Four of the eight paths in an RJ45 jack use this contact, 2,000,000 a year, to carry 1 A from the plug's blade to a circuit board. With y from the jack's face and z from 4.8 mm below the plug opening's roof, its root passes a plastic header at y 12.5 to 13.9 and a 0.9 mm hole in a board that ends at y 15.5, both at z 3.3. Near y 7 the blade presses it down to between z -1.1 and -1.35, with at least 1 N, for 750 matings. Its free end must stay in a comb slot, 0.56 mm wide, which begins at z -2.6, ends at y 1.65 and has its floor at z -5.25 behind y 3.85; ahead of that the floor slopes up to z -3.45 at y 3.05, and stays there to the slot's end. Earthed metal above z 3.4 ends at y 10.6. Like contacts follow at 1.02 mm and need 0.36 mm of air between them.

The blade's height varies by 0.26 mm, so the contact needs a soft spring in a short space. I stamp it from 0.4 mm phosphor bronze and gild the arch.

From the root it drops down a leg at y 11.5, then runs forward into an arch. The leg bends too, which softens the spring. The free crown is at z -0.65, so an average blade presses it by 0.57 mm. With an arm of 4.6 mm and a leg of 5.8 mm, the force is 0.57 x 381 / (4.6² x 5.8 + 4.6³ / 3) = 1.4 N. Over all blade heights I estimate 1.2 to 2.1 N, and 660 MPa at most, to be tested.

Behind y 8.7 it is 0.65 mm wide, where it bends most; that leaves 0.37 mm to the next contact. Ahead it narrows to 0.45 mm for the comb. The tip starts below the comb's top, so it can't jump its slot. Under the lowest blade I estimate that it sinks 1.3 mm and swings back 0.6 mm, which keeps it about 0.2 mm off the floor's slope. The tail stands 0.5 mm out of the board for solder.

The part in FreeCAD (millimetres):

```python
"""Upper contact."""

import math

import FreeCAD as App
import Part
from FreeCAD import Vector

NOSE_H = 16
BOARD_Y = 13.9
TAIL_L = 2.1
TAIL_W = 0.65
CONTACT_W, CONTACT_T, CONTACT_R, ARCH_R = 0.45, 0.4, 0.8, 2.6
UPPER_ROW = 3.3
LEG_Y = 11.5
NECK_Y = 8.7
CONTACT_TIP = [(3.9, -2.9), (3.15, -3.15)]
UPPER_ARCH = [(LEG_Y, -2.5), (5.9, -0.25)]


def tangent_arc(before, start, end):
    """An arc from start to end that carries on the line from before to start."""
    chord = end - start
    half = chord.Length / 2
    chord.normalize()
    to_middle = ((start - before).normalize() + chord).normalize()
    middle = start + to_middle * (half / to_middle.dot(chord))
    return Part.Arc(start, middle, end).toShape()


def bent_line(lines):
    """The edges of straight lines joined by tangent arcs."""
    edges = [Part.LineSegment(*lines[0]).toShape()]
    for (a, b), (p, q) in zip(lines, lines[1:]):
        edges.append(tangent_arc(a, b, p))
        edges.append(Part.LineSegment(p, q).toShape())
    return edges


def strip(corners, radii, thickness):
    """The side view of a bent strip, from its middle line and inside radii."""
    points = [Vector(0, y, z) for y, z in corners]
    dirs = [(b - a).normalize() for a, b in zip(points, points[1:])]
    # length that each bend takes from the straights beside it
    bends = [
        (r + thickness / 2) * math.tan(d0.getAngle(d1) / 2)
        for r, d0, d1 in zip(radii, dirs, dirs[1:])
    ]
    trims = [0, *bends, 0]

    left, right = [], []
    for i, d in enumerate(dirs):
        start = points[i] + d * trims[i]
        end = points[i + 1] - d * trims[i + 1]
        n = Vector(0, -d.z, d.y) * (thickness / 2)
        left.append((start + n, end + n))
        right.append((end - n, start - n))
    right.reverse()

    edges = bent_line(left)
    edges.append(Part.LineSegment(left[-1][1], right[0][0]).toShape())
    edges += bent_line(right)
    edges.append(Part.LineSegment(right[-1][1], left[0][0]).toShape())
    return Part.Face(Part.Wire(edges))


def contact_line(row, arch):
    """Corners and inside radii of a plug contact, from the end of its tail."""
    return [(BOARD_Y + TAIL_L, row), (LEG_Y, row), *arch, *CONTACT_TIP], [CONTACT_R, CONTACT_R, ARCH_R, CONTACT_R]


row = UPPER_ROW
arch = UPPER_ARCH

side = strip(*contact_line(row, arch), CONTACT_T)
spring = side.translated(Vector(-TAIL_W / 2, 0, 0)).extrude(Vector(TAIL_W, 0, 0))

# it is wider behind the plug, where it bends most
narrowing = [
    Part.makeBox(TAIL_W - CONTACT_W / 2, NECK_Y, 2 * NOSE_H, Vector(x, 0, -NOSE_H))
    for x in (-TAIL_W, CONTACT_W / 2)
]

result = spring.cut(narrowing)
Part.show(result)
```
